This part closes the rear end of a gas strut's steel tube, 18 mm outside and 16 mm inside, and carries a plastic ball socket there. From the tube's end as datum, the socket's flat foot, about 12 by 11 mm, seats 4 mm outward; its M6 × 1 hole is threaded 7.5 mm deep. Inward there is room for 2.2 mm, where the rod's end strikes when the strut is forced shut. Gas at 84 bar pushes the part out with 1.7 kN, the socket pushes in with up to 700 N and is tightened with 1 Nm, and the joint to the tube must be gas-tight for years of outdoor use. Yearly need: 200,000.

A gas-tight joint that also carries 1.7 kN suggests a weld all round, so the plug is low-carbon C10C, which both welds and heads well. At 200,000 a year I cold head it in one piece with its stud and roll the thread.

A spigot 15.8 mm across and 2.2 mm long centres the plug in the bore with 0.1 mm a side. Its flat face is the rod's stop. The 2.5 mm flange matches the tube's 18 mm, so the weld lies flush, and a 2 mm radius rounds its outer edge.

An 11.5 mm collar, 1.5 mm high, brings the seat to 4 mm and gives the socket's foot a full ring to bear on: 700 N over about 60 mm² is 12 MPa. The M6 stud is 6.5 mm long, short of the 7.5 mm thread, so the collar seats first. A relief of 4.6 mm diameter and 1 mm length ends the thread before the collar. Paint covers the outside, with the stud masked.

The model, in OpenSCAD:

```openscad
// Base plug. The origin is on the collar's face, where the socket seats.

$fn = 96;

TUBE_D = 18;
WALL = 1;
BORE = TUBE_D - 2 * WALL;
THREAD = 6;
STUD_L = 6.5;
STUD_CHAMFER = 0.7;
RELIEF_D = 4.6;  // behind the thread
RELIEF_L = 1;
COLLAR_D = 11.5;
COLLAR_L = 1.5;
FLANGE_R = 2;
FLANGE_L = 2.5;  // to the weld, which lies flush under the paint
PLUG_D = BORE - 0.2;  // spigot in the tube
PLUG_L = 2.2;
PLUG_R = 0.4;

// Half section of a disc that stands on y = 0, its lower edge rounded
module rounded_half(d, l, r) {
    polygon(concat(
        [[0, l], [0, 0]],
        [for (a = [-90 : 360 / $fn : 0])
            [d / 2 - r + r * cos(a), r + r * sin(a)]],
        [[d / 2, l]]
    ));
}

module flange() {
    translate([0, COLLAR_L])
        rounded_half(TUBE_D, FLANGE_L, FLANGE_R);
}

module spigot() {
    translate([0, COLLAR_L + FLANGE_L + PLUG_L])
        mirror([0, 1])
            rounded_half(PLUG_D, FLANGE_L + PLUG_L, PLUG_R);
}

module collar() {
    rounded_half(COLLAR_D, COLLAR_L, PLUG_R);
}

module relief() {
    translate([0, -RELIEF_L])
        square([RELIEF_D / 2, RELIEF_L]);
}

module stud() {
    polygon([
        [0, -STUD_L],
        [THREAD / 2 - STUD_CHAMFER, -STUD_L],
        [THREAD / 2, -STUD_L + STUD_CHAMFER],
        [THREAD / 2, -RELIEF_L],
        [0, -RELIEF_L]
    ]);
}

rotate_extrude()
    union() {
        flange();
        spigot();
        collar();
        relief();
        stud();
    }
```
